Beside the tape unit of a clean-room machine, a narrow hinged door gives access to the frame lane and carries an emergency stop button. From its hinged edge, the next door begins at 430 mm. Below, a transformer box reaches 470 mm above the floor, and the door must swing over it; above, the roof's edge is at 1,751 mm. Weld-on hinges sit at 664.5 and 1,564.5 mm. A 30 N magnet catch touches the door's inner face 25.5 mm outside the frame, 386 mm from the hinged edge. The stop button has a 22 mm bush and must be within reach of someone threading tape. A snap-in pull needs an opening of 26 x 96 mm. Twenty doors are needed a year.

Someone will strike the stop button in a hurry, so the sheet around it must not give much. I fold 1.5 mm steel DC01 into a pan with 25 mm flanges on all four sides. The steel also serves the magnet.

The pan is 426 mm wide, leaving 4 mm to the next door. It runs from 482 to 1,747 mm above the floor, which clears the transformer box by 12 mm and the roof by 4 mm.

Button and pull share a line 341 mm from the hinged edge, 85 mm from the free flange, where the face is stiffer than in its middle. The button's 22.5 mm hole is at 865 mm, about hip height; the pull is 250 mm higher. The door weighs about 7 kg, which two hinges 900 mm apart carry easily.

CAD program (CadQuery, mm):

```python
"""Lane door: x from the hinged edge, y outward from the frame, z downward from mid-height, which is 1,114.5 above the floor."""

import math
import cadquery as cq

SHEET = 1.5
DOOR_GAP = 2
DOOR_OUT = 27
UPPER_DOOR_ZS = (875, 1747)
PULL_CUT = (26, 96)
STOP_HOLE = 22.5

TAPE_DOOR_ZS = (482, UPPER_DOOR_ZS[1])
WIDTH = 426
HEIGHT = TAPE_DOOR_ZS[1] - TAPE_DOOR_ZS[0]
LANE_PULL = (WIDTH - 85, DOOR_OUT, 0)
TAPE_STOP = (0, 250)  # from the pull, on the narrow door, beside the tape unit


def folded(plane, width, length, t=SHEET):
    """Sheet with a flange at each side, bent at an inside radius of one thickness."""
    side = width / 2
    outer, inner = 2 * t * (1 - math.sqrt(0.5)), t * (2 - math.sqrt(0.5))
    return (
        cq.Workplane(plane, origin=(WIDTH / 2, 0, 0))
        .moveTo(-side, DOOR_GAP)
        .lineTo(-side, DOOR_OUT - 2 * t)
        .threePointArc((-side + outer, DOOR_OUT - outer), (-side + 2 * t, DOOR_OUT))
        .lineTo(side - 2 * t, DOOR_OUT)
        .threePointArc((side - outer, DOOR_OUT - outer), (side, DOOR_OUT - 2 * t))
        .lineTo(side, DOOR_GAP)
        .lineTo(side - t, DOOR_GAP)
        .lineTo(side - t, DOOR_OUT - 2 * t)
        .threePointArc((side - inner, DOOR_OUT - inner), (side - 2 * t, DOOR_OUT - t))
        .lineTo(-side + 2 * t, DOOR_OUT - t)
        .threePointArc((-side + inner, DOOR_OUT - inner), (-side + t, DOOR_OUT - 2 * t))
        .lineTo(-side + t, DOOR_GAP)
        .close()
        .extrude(length / 2, both=True)
    )


# The flanges stop short of the corners, where the bends begin
door_pan = folded("XY", WIDTH, HEIGHT - 4 * SHEET).union(
    folded("ZY", HEIGHT, WIDTH - 4 * SHEET)
)

openings = (
    cq.Workplane("XZ", origin=LANE_PULL)
    .rect(*PULL_CUT)
    .moveTo(*TAPE_STOP)
    .circle(STOP_HOLE / 2)
    .extrude(SHEET)
)

result = door_pan.cut(openings)
```
